- Tells two slot sensors that a turntable has reached either end of its half turn.
- Datum: turning axis, flat underside of the turntable (radius 32 to 50.5 mm); axes turn with the table.
- Turntable: M3 threads at (±8.5, 43); a 6.5 mm sight hole at (0, 43) must stay open.
- Sensors: 6 mm slots between radius 57 and 63, open upward, tips 2 mm and floor 8 mm below the datum, beam 4 mm below. At one end of the turn the beam stands at x = 6.25, at the other at x = -6.25. Each end stop can be set up to 10° either way, and its sensor slides along x to follow.
- Each beam must be cut from about 0.25 mm before the end, and stay cut while the table rests there.
- A fixed cover lies 3 mm above the datum outside radius 51.5; other fixed parts 6.5 mm below it, out to radius 64.
- Motion: 60° a second; load negligible.
- Clean room, 40 a year.

The beams stand outside the table's rim and below it, so the flag is an arm with a vane bent down from its end. I cut it from 1 mm 304 sheet and bend it once; it needs no coating that could flake.

One vane can serve both sensors, because one edge leads on the way out and the other on the way home. It is 13 mm wide and centred, so its edges lie at x = ±6.5, each 0.25 mm past its beam. At 61 mm radius the vane spans 12°, so it can't run out past a beam.

It hangs to 5.5 mm below the table: 1.5 mm past the beam and 2.5 mm above the slot's floor. At rest its outer face is 1.5 mm from the slot's side.

The pad, 26 x 13 mm, takes two M3 screws in 3.4 mm holes. A 7.5 mm window round the sight hole leaves the view free even if the flag sits slightly off. The screw holes give 0.2 mm of play each way, 8.5 mm from the middle, so the flag can twist and move the vane, 18 mm further out, by 0.2 x 18 / 8.5 = 0.42 mm. One edge would then stop 0.17 mm short of its beam and leave it uncut, so set both sensors after the flag's screws are tight.

CAD program (OpenSCAD, mm):

```openscad
// Sensor flag. Its pad lies under z = 0, round the turntable's back sight hole; the vane hangs from it, centred on x = 0.

$fn = 96;

CLEAR_3 = 3.4;
SIGHT_R = 43;
MAIN_B = 8;
MAIN_Z = 35.5;
MAIN_TOP = MAIN_Z + MAIN_B;
RIM_Z = MAIN_TOP;
// one vane for both sensors: its edge at -x leads on the way out, its edge at +x on the way home
FLAG_R = 61;
FLAG_Z = 38;
FLAG_T = 1;
FLAG_BEND = 1;
// the vane spans 12 degrees: it can't run out past a beam
FLAG_W = 13;
FLAG_PAD = 13;
FLAG_PITCH = 17;
FLAG_WINDOW = 7.5;
FLAG_SCREWS = [for (s = [-1, 1]) [s * FLAG_PITCH / 2, SIGHT_R]];

eps = 0.01;

function arc(c, r, from, to, steps = 24) =
    [for (i = [0:steps]) let (a = from + (to - from) * i / steps) c + r * [cos(a), sin(a)]];

// Its upright leg's back lies on y = 0, its foot points to +y.
module bent_angle(length, foot, height, t, radius) {
    bend = [t + radius, t + radius];
    rotate([90, 0, 90])
        linear_extrude(length, center = true)
            polygon(concat(
                [[foot, 0], [foot, t]],
                arc(bend, radius, 270, 180),
                [[t, height], [0, height]],
                arc(bend, radius + t, 180, 270)
            ));
}

module hole(d) {
    translate([0, 0, -FLAG_T - eps])
        cylinder(d = d, h = FLAG_T + 2 * eps);
}

outside = FLAG_R + FLAG_T / 2;

difference() {
    union() {
        translate([0, outside, 0])
            rotate([180, 0, 0])
                bent_angle(FLAG_W, outside - SIGHT_R, RIM_Z - FLAG_Z, FLAG_T, FLAG_BEND);
        translate([-FLAG_W, SIGHT_R - FLAG_PAD / 2, -FLAG_T])
            cube([2 * FLAG_W, FLAG_PAD, FLAG_T]);
    }
    translate([0, SIGHT_R, 0])
        hole(FLAG_WINDOW);
    for (p = FLAG_SCREWS)
        translate(p)
            hole(CLEAR_3);
}
```
